I need a non-return flap for the floor inlet of a pool cleaner. Water flowing up at about 40 L/min opens it; when the flow stops it must fall shut by itself and keep the dirt in.

Take the hinge axis as datum. The inlet is a slot of 78 x 14.6 mm with round ends, long side parallel to the axis, its centre 13.5 mm in front. Its flat seat is 3 mm wide and lies 2 mm below the axis. Two lugs, 3 mm thick and centred 20.5 mm either side of the middle, reach 3.4 mm in front of the axis. They have 3.2 mm bores with 2.4 mm snap mouths that open upward. Below the axis, at the middle, a fixed ramp stops the flap at 60°; its face is 2 mm from the axis and can be touched from 3 to 7 mm out.

When the robot is lifted, 100 mm of water stands on the flap. It lives in chlorinated water with sand. We need 100,000 a year.

Nothing but its own weight starts the flap closing, so the material has to sink. Polypropylene would float; acetal, at 1.4 g/cm³, sinks, and it also runs wet in a plastic bore. It is injection moulded, parted through its pins.

The plate is 81 x 18.2 mm and 2 mm thick, so it overlaps the slot by 1.5 mm at the ends and 1.8 mm along the sides, and its underside meets the seat with the pins on the axis. The standing water presses with 1 kPa x 1,100 mm², about 1.1 N. One long and three short ribs, 1.5 mm high, keep the plate flat under that.

The 3 mm pins have 0.2 mm of play and snap past the 2.4 mm mouths. The root between the lugs is 37.2 mm wide, which leaves 0.4 mm at each side. A tail 6 mm wide reaches 6 mm behind the axis and lands on the ramp at 60°, so the flap can't fall over backward and stay open.

The model, in CadQuery:

```python
"""Inlet flap. Lies shut toward +y from its pins on the x axis."""

import cadquery as cq

DRAFT = 1
FLAP_PIN_D = 3
INLET_Y = -92
THROAT_X0 = -104
INLET_X1 = -26
THROAT_W = 14.6
VALVE_Y = -105.5
VALVE_T = 2
VALVE_LUGS = (-85.5, -44.5)
VALVE_TAIL = 6

span, near = VALVE_LUGS[1] - VALVE_LUGS[0], INLET_Y - VALVE_Y
w, l = THROAT_W + 3.6, INLET_X1 - THROAT_X0 + 3

base = cq.Workplane("XY", origin=(0, 0, -VALVE_T))
plate = base.center(0, near).rect(l, w).extrude(VALVE_T).edges("|Z").fillet(7.5)
hinge = base.center(0, 2).rect(span - 3.8, 7).extrude(VALVE_T)
tail = base.center(0, -VALVE_TAIL / 2).rect(6, VALVE_TAIL).extrude(VALVE_T)
pin = (
    cq.Workplane("XY")
    .cylinder(span + 4, FLAP_PIN_D / 2)
    .rotate((0, 0, 0), (0, 1, 0), 90)
)

cross_ribs = (
    cq.Workplane("XY")
    .pushPoints([(x, 10.5) for x in (-15, 0, 15)])
    .rect(1.4, 17)
    .extrude(1.5, taper=DRAFT)
)
long_rib = cq.Workplane("XY").center(0, near).rect(l - 12, 1.4).extrude(1.5, taper=DRAFT)

flap = plate.union(hinge).union(tail).union(pin).union(cross_ribs).union(long_rib)

result = flap
```
